Under the nose of a 2.4 kg floor robot, a small trailing roller must swivel freely. This part links the roller to the swivel stem. Datum: the floor below the swivel axis.

- Round ABS socket: radius 19.5 mm, roof at height 27.
- Steel stem: 4 mm, on the axis. Its 6.6 mm head bears upward at height 22.5, and it must stay fixed in this part.
- Roller: 20 mm diameter, 14 mm wide, axis 7 mm behind the swivel at height 10, on a 3 × 20 mm steel pin, knurled at one end, that must not turn or creep.
- Load: about 2 N downward on the flat; up to 20 N of push when it meets an 8 mm sill head-on.
- Hair, grit and damp floors, no grease.
- Needed: 100,000 a year.

The part fills its socket as a round cup of 18.5 mm radius, so hair finds only a 1 mm gap. Acetal slides dry on the ABS roof, touching it with an 8.4 mm hub. Injection moulding forms the cup and both cheeks together; a pin on a slide makes the axle holes.

The cheeks are 2.2 mm thick at the roof and, with their draft, 1.9 mm at the axle, where they leave the roller 0.4 mm on each side. The stem's hole is 3.94 mm and the axle's 2.95 mm, so both steel parts are held by a press fit. The roller reaches 17 mm behind the swivel, past the cup's inner wall, so that wall is notched there. The underside stands 6 mm above the floor. From just ahead of the axis it climbs at 25° to about 13 mm, so an 8 mm sill meets a ramp and lifts the nose.

The model, in FreeCAD:

```python
"""Caster fork."""

import math

import FreeCAD as App
import Part
from FreeCAD import Vector

WALL = 2
DRAFT = 0.6  # degrees
SHUT_OFF = 3  # degrees, on the hidden edges along which the halves of a mould shut on each other
ROUND = WALL / 2
LEAD = 0.3  # lead-in of holes, seats and shaft ends
CASTER_WELL_R = 19.5
CASTER_ROOF = 27
TRAIL, CASTER_R, CASTER_W, CASTER_PIN, STEM_D, FORK_ROOF = 7, 10, 14, 3, 4, 22.5
ALONG_X = Vector(1, 0, 0)
ALONG_Y = Vector(0, 1, 0)
ALONG_Z = Vector(0, 0, 1)


def outline(*points):
    """A polygon."""
    corners = [Vector(*p) for p in points]
    return Part.Face(Part.makePolygon(corners + corners[:1]))


FORK_R, FORK_FOOT, FORK_NOSE, FORK_SLOPE = CASTER_WELL_R - 1, 6, 2.5, 25


def fork_notch():
    x, y0, y1 = CASTER_W / 2 + 0.4, -FORK_R - 1, 5.5 - FORK_R
    z0, z1 = FORK_FOOT - 1, CASTER_R + 7
    inset = (z1 - z0) * math.tan(math.radians(SHUT_OFF))
    front = outline((-x, y0, z0), (x, y0, z0), (x - inset, y0, z1), (inset - x, y0, z1))
    side = outline((-x, y0, z0), (-x, y1, z0), (-x, y1 - inset, z1), (-x, y0 + inset, z1))
    return front.extrude(ALONG_Y * (y1 - y0)).common(side.extrude(ALONG_X * (2 * x)))


def fork_ramp():
    """The fork's nose rises, so that a sill lifts it instead of stopping it."""
    start, end = FORK_NOSE, FORK_R + 1
    rise = (end - start) * math.tan(math.radians(FORK_SLOPE))
    side = outline((-end, start, FORK_FOOT - 1), (-end, end, FORK_FOOT - 1), (-end, end, FORK_FOOT + rise), (-end, start, FORK_FOOT))
    return side.extrude(ALONG_X * (2 * end))


r, foot, cheek = FORK_R, FORK_FOOT, CASTER_W / 2 + 0.3

profile = outline(
    (r - WALL, 0, foot),
    (r - 0.7, 0, foot),
    (r, 0, foot + 1.2),
    (r - 0.3, 0, FORK_ROOF + WALL),
    (0, 0, FORK_ROOF + WALL),
    (0, 0, FORK_ROOF),
    (r - WALL - 0.3, 0, FORK_ROOF),
)
cup = profile.revolve(Vector(0, 0, 0), ALONG_Z, 360)
cup = cup.makeFillet(1.5, [e for e in cup.Edges if abs(e.CenterOfMass.z - FORK_ROOF - WALL) < 0.01])
cup = cup.rotated(Vector(0, 0, 0), ALONG_Z, 60)  # the seam runs behind the end of a cheek

# The cheeks end inside the wall of the cup
reach = 15.1
inset = (FORK_ROOF - foot - 0.5) * math.tan(math.radians(DRAFT))
cheeks = []
for s in (1, -1):
    section = outline(
        (s * cheek, -reach, FORK_ROOF),
        (s * (cheek + 2.2), -reach, FORK_ROOF),
        (s * (cheek + 2.2 - inset), -reach, foot + 0.5),
        (s * (cheek + inset), -reach, foot + 0.5),
    )
    cheeks.append(section.extrude(ALONG_Y * (2 * reach)))
fork = cup.multiFuse(cheeks).removeSplitter()

# The inside corners between cheeks, wall and roof
corners = []
for e in fork.Edges:
    c = e.CenterOfMass
    if foot + 2 < c.z < FORK_ROOF + 0.1 and math.hypot(c.x, c.y) < r - 1.5:
        corners.append(e)
fork = fork.makeFillet(ROUND, corners)

fork = fork.cut(fork_notch()).cut(fork_ramp())
fork = fork.fuse(Part.makeCylinder(4.2, CASTER_ROOF - FORK_ROOF - WALL, Vector(0, 0, FORK_ROOF + WALL)))

stem_r = (STEM_D - 0.06) / 2
fork = fork.cut(Part.makeCylinder(stem_r, CASTER_ROOF - FORK_ROOF, Vector(0, 0, FORK_ROOF)))
fork = fork.cut(Part.makeCone(stem_r + LEAD, stem_r - LEAD, 2 * LEAD, Vector(0, 0, FORK_ROOF)))
fork = fork.cut(Part.makeCylinder((CASTER_PIN - 0.05) / 2, r + 1 + cheek + 3, Vector(-cheek - 3, -TRAIL, CASTER_R), ALONG_X))

result = fork
Part.show(result)
```
